This gear is the last of a toy's wheel drive and sits fast on a 2 mm steel axle, which is knurled where the gear grips it. Positions are in mm along the axle, from the gearbox's middle plane.

- A rib ends at 1.2, and the axle's end bears on it. The gear must not touch it.
- The mating pinion has 10 teeth of module 0.5, 20°, profile shift +0.3. It spans 1.4 to 5.2, at a centre distance of 10.5.
- Beside the pinion, on the same shaft, runs a wheel of 15.7 over its tips, from 5.2 to 7.7.
- A bearing wall begins at 11.4. The axle must not wander outward.

The stage reduces 3.2:1. A stalled wheel puts 0.055 N m on the gear. It runs in grease. Two per toy, 400,000 a year.

The ratio asks for 32 teeth. A shift of −0.3 balances the pinion's +0.3 and keeps the centre distance at 0.5 × 42 / 2 = 10.5 mm.

At stall a tooth sees 0.055 / 0.008 = 7 N. On a 2.5 mm face that is 7 / (2.5 × 0.5 × 0.35) = 16 MPa, well within acetal. Moulded teeth need no cutting, and acetal runs quietly against another moulded gear.

The gear sits from 2.0 to 4.5 mm, within the pinion's width and 0.8 mm off the rib. A hub continues to 11.2 mm and stops 0.2 mm short of the wall, so it keeps the axle from moving outward. It also gives the 1.97 mm press bore its length.

The hub is 4.4 mm thick, which leaves about 0.45 mm to the wheel that runs beside it. A 1 mm deep ring in the face evens out the wall thickness.

The model, in CadQuery:

```python
"""Axle gear. Its inner face is z = 0, 2.0 mm from the gearbox's middle plane; z runs outward along the axle."""

import math
import cadquery as cq

DRAFT = 0.6  # least draft, degrees


def along(start, distance, degrees):
    return start[0] + distance * math.cos(math.radians(degrees)), start[1] + distance * math.sin(math.radians(degrees))


MODULE, SHIFT = 0.5, 0.3
AXLE_Z = 32
SHAFT_GRIP = 1.97
AXLE_X = 1.4
WHEEL_MOTOR_X = 13.2
AXLE_GEAR_X = AXLE_X + 0.6  # the axle's end takes the thrust, and keeps the gate on the gear's face off the case's rib
GEAR_W = 2.5


def turned(outline):
    """Revolves (radius, height) corners about the z axis."""
    return cq.Workplane("XZ").polyline(outline).close().revolve(360, (0, 0, 0), (0, 1, 0))


def teeth(module, count, shift, width, backlash=0.12):
    """An involute spur gear about z, 20 degrees, with a tooth on +x."""
    pitch = module * count / 2
    base = pitch * math.cos(math.radians(20))
    root = pitch + module * (shift - 1.25)
    tip = pitch + module * (shift + (0.8 if shift > 0 else 1))

    def roll(r):
        a = math.acos(min(base / r, 1))
        return math.degrees(math.tan(a) - a)

    def half(r):
        thickness = module * (math.pi / 2 + 2 * shift * math.tan(math.radians(20)) - backlash)
        return math.degrees(thickness / (2 * pitch)) + roll(pitch) - roll(r)

    def point(r, side, k):
        return along((0, 0), r, 360 * k / count + side * half(r))

    low = base if base - root > 0.3 * module else root
    middle = (low + tip) / 2
    outline = cq.Workplane("XY").moveTo(*point(root, -1, 0))
    for k in range(count):
        if low > root:
            outline = outline.lineTo(*point(low, -1, k))
        outline = (
            outline.threePointArc(point(middle, -1, k), point(tip, -1, k))
            .lineTo(*point(tip, 1, k))
            .threePointArc(point(middle, 1, k), point(low, 1, k))
        )
        if low > root:
            outline = outline.lineTo(*point(root, 1, k))
        if k < count - 1:
            outline = outline.lineTo(*point(root, -1, k + 1))
    return outline.close().extrude(width)


hub_end = WHEEL_MOTOR_X - 2 - AXLE_GEAR_X
hub_tip = 4.4 / 2 - (hub_end - GEAR_W) * math.tan(math.radians(DRAFT))
hub = turned([(0, GEAR_W), (4.4 / 2, GEAR_W), (hub_tip, hub_end), (0, hub_end)])
bore = cq.Workplane("XY").circle(SHAFT_GRIP / 2).extrude(12)
recess = turned([(2.4, 0), (2.7, 1), (5.6, 1), (5.9, 0)])

result = teeth(MODULE, AXLE_Z, -SHIFT, GEAR_W).union(hub).cut(bore).cut(recess)
```
